Inside an optical instrument a small mirror rocks through 30° to choose between two lamps. This part is its pivot. Sizes in mm from the axis; z = 0 is the seat of the mirror's lever.

- A 2 mm lever plate lies on the seat. Three jack screws, 3 mm thick, press on it at 2.5/-12, 14.5/0 and 2.5/12 and need support below.
- Two M3 screws at 8.5/-6 and 8.5/6 clamp mirror mount and lever to this part. Their tips reach z -4.5.
- A fixed bronze bush, bore 6.01, runs from z -4 to -20. The flange at its top is 12 wide.
- A spring pulls sideways with about 2.5 N, 6 mm above the seat.
- Play may tilt the mirror by 0.2° at most and let it rise 0.3 mm at most.
- Below the bush there is 10 mm of free height.
- 3,000 a year.

Table and pivot must be square to each other, so both are turned from one bar of stainless 303. It resists rust and runs well in bronze.

The outer jack screw reaches 14.5 + 1.5 = 16 mm from the axis. A table 34 mm in diameter supports it with 1 mm to spare. The table is 4 mm thick, which fills the space down to the bush and gives the two M3 threads their full length.

The stem measures 5.97 mm, so it has 0.04 mm of play in the bush. Over 16 mm that allows 0.04 / 16 = 0.0025 rad, or 0.14° of tilt.

A groove 5 mm in diameter and 0.75 mm wide begins 0.2 mm below the bush. A retaining clip in it stops the spindle from lifting out. The stem runs on for 3 mm below the groove, which backs the clip, and ends in a 0.4 mm chamfer.

The part in CadQuery (millimetres):

```python
"""Mirror spindle."""

import cadquery as cq

DECK = 37
SPACER = 45
BASE_Z = DECK + SPACER
PAD = 104

MOUNT_HOLES = [(8.5, -6), (8.5, 6)]
PLATE = 2
TABLE_D = 34
TABLE_T = 4
SPINDLE_D = 6
TABLE_Z = PAD - PLATE

CLIP_Z, CLIP_GROOVE, SPINDLE_L = BASE_Z - 0.2 - TABLE_Z, (5, 0.75), 24

r, groove, low = (SPINDLE_D - 0.03) / 2, CLIP_GROOVE[0] / 2, CLIP_Z - CLIP_GROOVE[1]

result = (
    cq.Workplane("XZ")
    .polyline([
        (0, 0),
        (0, -SPINDLE_L),
        (r - 0.4, -SPINDLE_L),
        (r, 0.4 - SPINDLE_L),
        (r, low),
        (groove, low),
        (groove, CLIP_Z),
        (r, CLIP_Z),
        (r, -TABLE_T),
        (TABLE_D / 2, -TABLE_T),
        (TABLE_D / 2, 0),
    ])
    .close()
    .revolve(360, (0, 0), (0, 1))
    .copyWorkplane(cq.Workplane("XY"))
    .pushPoints(MOUNT_HOLES)
    .hole(3, TABLE_T)
)
```
